A small alarm board sits in a bay of a rack power shelf. Its front closes the bay and comes out forward by hand with the board, once its screws are undone. Datum: middle of the bay's floor edge, on the front face of the bay's side walls; x right, z up, mm.

- M3 threads in the side walls at x -47 and 48, z 21.25.
- Neighbours, as seen from the front: case edge at x -53, the controller's face from x 53, a module up to z -1.7, another plate from z 43.7.
- Board: 72 x 36, upright, parallel to the front and 10 behind the panel's front face; fixing holes at x ±31, z 21.25.
- Its plug has 8 ways at 3.81 pitch, centred on x 0, z 15.25, and is fitted from the front.
- Free depth ahead: 60.
- No 12 mm finger may enter beside the plug.
- 1,500 a year.

The panel has to fill the bay and still come out past its neighbours. It is 104 wide and 42 high, with gaps of 0.75 to 1.7 mm around it. It overlaps both side walls, where two 3.4 mm holes take the screws.

A 15 mm lip is folded forward along the bottom. It gives the fingers a grip and stiffens the sheet. Its front corners are rounded to 3 mm for the hand.

Eight ways at 3.81 take 30.5 mm, so the port is 35 x 15. Two 4.2 mm holes at x ±31 take pressed-in standoffs; the board then hangs on the panel and leaves the bay with it.

The part is laser-cut from 1.2 mm galvanised steel, bent once and powder coated. A flat outline with one bend needs no tooling of its own.

CAD program (CadQuery, mm):

```python
"""Signal panel. Origin: the middle of the shelf's lower front edge, y to the rear; the datum above lies at x -142.5, y 0, z 44.9."""

import cadquery as cq

SHEET = 1.2
BEND = 2 * SHEET
M3_CLEAR = 3.4
STANDOFF_D = 4.2
BAY_PITCH = 95
BAY_H = 42.5
PARTITION_W = 10
BAY_X = [BAY_PITCH * (k - 1.5) for k in range(4)]
PARTITION_X = [BAY_PITCH * (k - 2) for k in range(5)]
ROW_Z = [SHEET, SHEET + BAY_H + SHEET]
SIGNAL_BAY = (BAY_X[0], ROW_Z[1])
SIGNAL_Z = ROW_Z[1] + BAY_H / 2
FIX_X = 0.5
MODULE_H = 42
LEDGE = 15  # pull lips of the controller and the signal unit
SIGNAL_HOLES = (-31, 31)
SIGNAL_PORT, SIGNAL_PORT_Z = (35, 15), -6  # passes a plug of 8 ways at 3.81
SIGNAL_SCREWS = [(x + FIX_X, SIGNAL_Z) for x in PARTITION_X[:2]]  # the right one also holds a small pull tab, a part of its own
SIGNAL_STANDOFFS = [(SIGNAL_BAY[0] + x, SIGNAL_Z) for x in SIGNAL_HOLES]


def about(middle, size):
    return middle - size / 2, middle + size / 2


x, z = SIGNAL_BAY
across = about(x + FIX_X / 2, BAY_PITCH + PARTITION_W - 1)

# Bent sheet: the upright panel and its pull lip
panel = (
    cq.Workplane("YZ", origin=(across[0], 0, 0))
    .moveTo(0, z + MODULE_H)
    .lineTo(0, z + BEND)
    .tangentArcPoint((-BEND, z), relative=False)
    .lineTo(-LEDGE, z)
    .lineTo(-LEDGE, z + SHEET)
    .lineTo(-BEND, z + SHEET)
    .tangentArcPoint((-SHEET, z + BEND), relative=False)
    .lineTo(-SHEET, z + MODULE_H)
    .close()
    .extrude(across[1] - across[0])
    .edges("|Z")
    .edges("<Y")
    .fillet(3)
)

# Port, screw holes and standoff holes
panel = (
    panel.copyWorkplane(cq.Workplane("XZ"))
    .moveTo(x, SIGNAL_Z + SIGNAL_PORT_Z)
    .rect(*SIGNAL_PORT)
    .cutBlind(SHEET)
    .copyWorkplane(cq.Workplane("XZ"))
    .pushPoints(SIGNAL_SCREWS)
    .circle(M3_CLEAR / 2)
    .cutBlind(SHEET)
    .copyWorkplane(cq.Workplane("XZ"))
    .pushPoints(SIGNAL_STANDOFFS)
    .circle(STANDOFF_D / 2)
    .cutBlind(SHEET)
)

result = panel
```
